This is the front wall of a drawer box, hidden behind a separate show front. The box runs in the left half of a cabinet, off-centre from its show front. 1,000 a year.

Datum: middle of the box's width, lower edge; x to the right seen from the front; depth from the show front's back.
- Side walls: outer faces at x = ±144.5, shoulders 12 mm deep. Five tails each reach to 4 mm depth, 5.5 mm thick from the outer face, 13.8 mm wide at the tip, 8 degree flanks, roots rounded 1.6 mm, centred 40 to 143 mm up at 25.75 mm pitch.
- Bottom: 6 mm sheet, underside 13 mm up, entering 4.5 mm.
- Show front: 3.5 mm screws at x = −102.5 and 57.5, 158 mm up; M4 knob screw at x = −22.5, 84 mm up, pulled with 100 N.
- Slide clips: 3.5 mm screws at x = ±63.5 and ±81.5, 6.5 mm up, from inside.

The knob's pull enters through this wall and leaves through the clips at its foot, so it needs firm wood for both. Plywood 12 mm thick, 289 x 170 mm, gives the clip screws pilots 10 mm deep without breaking out in front.

The sockets for the tails are 8 mm deep and stop 4 mm short of the outer face, which stays flat against the show front. Their mouths are chamfered 1.5 mm to clear the rounded roots of the tails. The groove for the bottom is 6.2 mm wide and 5 mm deep. It ends 3.9 mm inside each end, so no hole shows at the box's corners.

The show-front screws are countersunk from inside, where they can't catch on the contents, and a 4.5 mm hole passes the knob's screw. Because the box is off-centre, these three holes sit 22.5 mm to the left, and the wall is handed.

CAD program (FreeCAD, mm):

```python
"""Left drawer front: the front wall of a drawer box in the cabinet's left half; origin in the middle of the lower inner edge, the wood toward -y, so the show front's back is at y = -12."""

from math import radians, tan
import FreeCAD as App
import Part
from FreeCAD import Vector

T = 18  # case plywood, rails and frames
THIN = 6  # back, panels and drawer bottoms
FIT = 0.2  # room for glue
SLOT = THIN + FIT
SMALL = 3.5  # wood screws
PILOT = 2.5
GAP, FRONT_W, FRONT_H = 3, 367, 196
COLUMN = FRONT_W + GAP
ARCH_SCREWS, ARCH_DROP = (-80, 80), 24  # screws into the show front's top rail: from its middle, and below its top edge
KNOB_HOLE = 4.5
PACKER_T = 27
OUTER_X = COLUMN - T - PACKER_T
BAY, WALL, RECESS = OUTER_X - T, 12, 13
BOX_W = BAY - 42 + 2 * WALL
BOX_H = 170
BOX_Z = 14
BOX_GROOVE = 5
BOX_OFF = (COLUMN - OUTER_X) / 2  # a box lies so far inboard of its front's middle
TAIL_D = 14
TAIL_L = 8
TAIL_ANGLE = 8
TAIL_IN = 4.5
TAIL_MOUTH = 1.5
TAIL_NECK = TAIL_D - 2 * TAIL_L * tan(radians(TAIL_ANGLE))
TAIL_PITCH = TAIL_D + TAIL_NECK
TAILS = [40 + k * TAIL_PITCH for k in range(5)]
RUNNER_X = 36
TRACK = BAY / 2 - RUNNER_X
CLIP_SCREWS = (36, 54)
HANDS = (-1, 1)
OUTWARD = Vector(0, -1, 0)


def profile(points):
    """A face in the xz plane from its (x, z) corners."""
    corners = [Vector(x, 0, z) for x, z in points]
    return Part.Face(Part.makePolygon(corners + corners[:1]))


def dovetail_socket():
    """A half-blind socket along z, rounded toward +y as the cutters leave it."""
    slope = tan(radians(TAIL_ANGLE))
    waist = TAIL_MOUTH / (1 + slope)  # where the 45 degree mouth meets the tail
    side = [
        (TAIL_NECK / 2 + TAIL_MOUTH, 0),
        (TAIL_NECK / 2 + waist * slope, waist),
        (TAIL_D / 2, TAIL_L),
    ]
    rounded = profile([(0, 0), *side, (0, TAIL_L)]).revolve(
        Vector(0, 0, 0), Vector(0, 0, 1), 180
    )
    straight = profile(side + [(-x, z) for x, z in reversed(side)]).extrude(
        OUTWARD * TAIL_IN
    )
    return rounded.fuse(straight).removeSplitter()


def drill(diameter, depth, x, z):
    """A drill of the given depth, entering the inner face at (x, z)."""
    return Part.makeCylinder(diameter / 2, depth, Vector(x, 0, z), OUTWARD)


column = -1

end = Part.makeBox(BOX_W, WALL, BOX_H, Vector(-BOX_W / 2, -WALL, 0))

socket = dovetail_socket()
for hand in HANDS:
    turn = App.Rotation(Vector(0, 0, hand), Vector(-hand, 0, 0), OUTWARD, "ZXY")
    for z in TAILS:
        cutter = socket.copy()
        cutter.Placement = App.Placement(
            Vector(hand * (BOX_W / 2 - TAIL_IN), 0, z), turn
        )
        end = end.cut(cutter)

groove_x = BOX_W / 2 - (WALL - BOX_GROOVE)  # centre of the groove's round ends
low, mid, high = RECESS, RECESS + SLOT / 2, RECESS + SLOT
outline = [
    Part.LineSegment(Vector(-groove_x, 0, low), Vector(groove_x, 0, low)),
    Part.Arc(
        Vector(groove_x, 0, low),
        Vector(groove_x + SLOT / 2, 0, mid),
        Vector(groove_x, 0, high),
    ),
    Part.LineSegment(Vector(groove_x, 0, high), Vector(-groove_x, 0, high)),
    Part.Arc(
        Vector(-groove_x, 0, high),
        Vector(-groove_x - SLOT / 2, 0, mid),
        Vector(-groove_x, 0, low),
    ),
]
groove = Part.Face(Part.Wire([curve.toShape() for curve in outline])).extrude(
    OUTWARD * BOX_GROOVE
)
end = end.cut(groove)

# holes from the inner face
for x in ARCH_SCREWS:
    screw_x, screw_z = column * BOX_OFF + x, FRONT_H - ARCH_DROP - BOX_Z
    end = end.cut(drill(SMALL + 0.5, WALL, screw_x, screw_z))
    end = end.cut(Part.makeCone(SMALL, 0, SMALL, Vector(screw_x, 0, screw_z), OUTWARD))
end = end.cut(drill(KNOB_HOLE, WALL, column * BOX_OFF, FRONT_H / 2 - BOX_Z))
for hand in HANDS:
    for x in CLIP_SCREWS:
        end = end.cut(drill(PILOT, 10, hand * (TRACK - x), RECESS / 2))

result = end.removeSplitter()
Part.show(result)
```
